On the outside of a washing deck's side plate, a housing has to carry the belt-driven end of a brush roller's shaft in two 6001 bearings (12 × 28 × 8 mm) placed side by side. From the plate's outer face, the belt's middle lies at 27 mm, the pulley's teeth begin at 19 and its 17 mm hub reaches in to 16, where it meets the bearings; the plate has a 24 mm seal bore on the shaft's axis and four M4 threads on a 48 mm circle, and a cover leaves a round space of 65 mm. A jammed roller makes the belt pull the shaft sideways with 625 N, spray surrounds the cover, and 400 housings are needed a year.

The housing is a flanged cup, turned from 6061 bar with its bearing seat bored from the flange side, then drilled and anodised.

The 28 mm seat is 16 mm deep and ends at a 2 mm lip with a 24 mm opening. The plate's own 24 mm bore shuts the other side, so the bearings are held without rings. The pulley's hub passes the lip with 3.5 mm all round. The housing ends 18 mm from the plate, 1 mm short of the pulley's teeth.

The belt pulls outside both bearings, whose middles are only 8 mm apart. The outer one therefore takes 625 × 23 / 8 = 1,800 N in a jam, below its static rating of about 2,360 N. The room before the pulley allows no wider spacing.

The 60 mm flange, 6 mm thick, resists tipping by 625 × 27 = 17 N m. Its most loaded M4 screw sees about 190 N.

The part in build123d (millimetres):

```python
"""Drive block. z runs outward along the shaft, and the plate's outer face lies at z = 212."""

import math
from build123d import *

ADD = Mode.ADD
CUT = Mode.SUBTRACT
Z = Vector(0, 0, 1)
CLEAR = {3: 3.4, 4: 4.5, 5: 5.5, 6: 6.6, 8: 9}  # clearance holes, ISO 273 medium
DECK_X = 212
ROLLER_BEARING = (12, 28, 8)
BLOCK_PCD = 48


def rounds(places, way, d, length, mode=ADD):
    """Round bosses or holes that start at each of the places."""
    add([Solid.make_cylinder(d / 2, length, Plane(at, z_dir=way)) for at in places], mode=mode)


def holes(places, way, d, depth):
    rounds(places, way, d, depth, CUT)


def outline(points, plane=Plane.XY):
    """A face through corners (u, v) or (u, v, radius)."""
    face = Face(Wire.make_polygon([p[:2] for p in points]))
    for p in points:
        if len(p) > 2 and p[2]:
            face = face.fillet_2d(p[2], [face.vertices().sort_by_distance((p[0], p[1], 0))[0]])
    return plane * (face if face.normal_at().Z > 0 else -face)


def turned(profile, mode=ADD, plane=Plane.XY):
    """Revolves corners (r, z) about the plane's normal."""
    add(plane * Solid.revolve(outline(profile, Plane.XZ), 360, Axis.Z), mode=mode)


def circle_of(count, d, z=0, start=0, about=(0, 0)):
    """Places evenly spaced on a circle of diameter d."""
    return [(about[0] + d / 2 * math.cos(a), about[1] + d / 2 * math.sin(a), z) for a in (math.radians(start + 360 * k / count) for k in range(count))]


r, x, seat = ROLLER_BEARING[1] / 2, DECK_X, DECK_X + 2 * ROLLER_BEARING[2]
with BuildPart() as p:
    turned([(r + 0.5, x), (30, x), (30, x + 6), (18, x + 6), (18, seat + 1.5), (17.5, seat + 2), (12, seat + 2), (12, seat), (r, seat), (r, x + 0.5)])
    holes(circle_of(4, BLOCK_PCD, x), Z, CLEAR[4], 6)

result = p.part
```
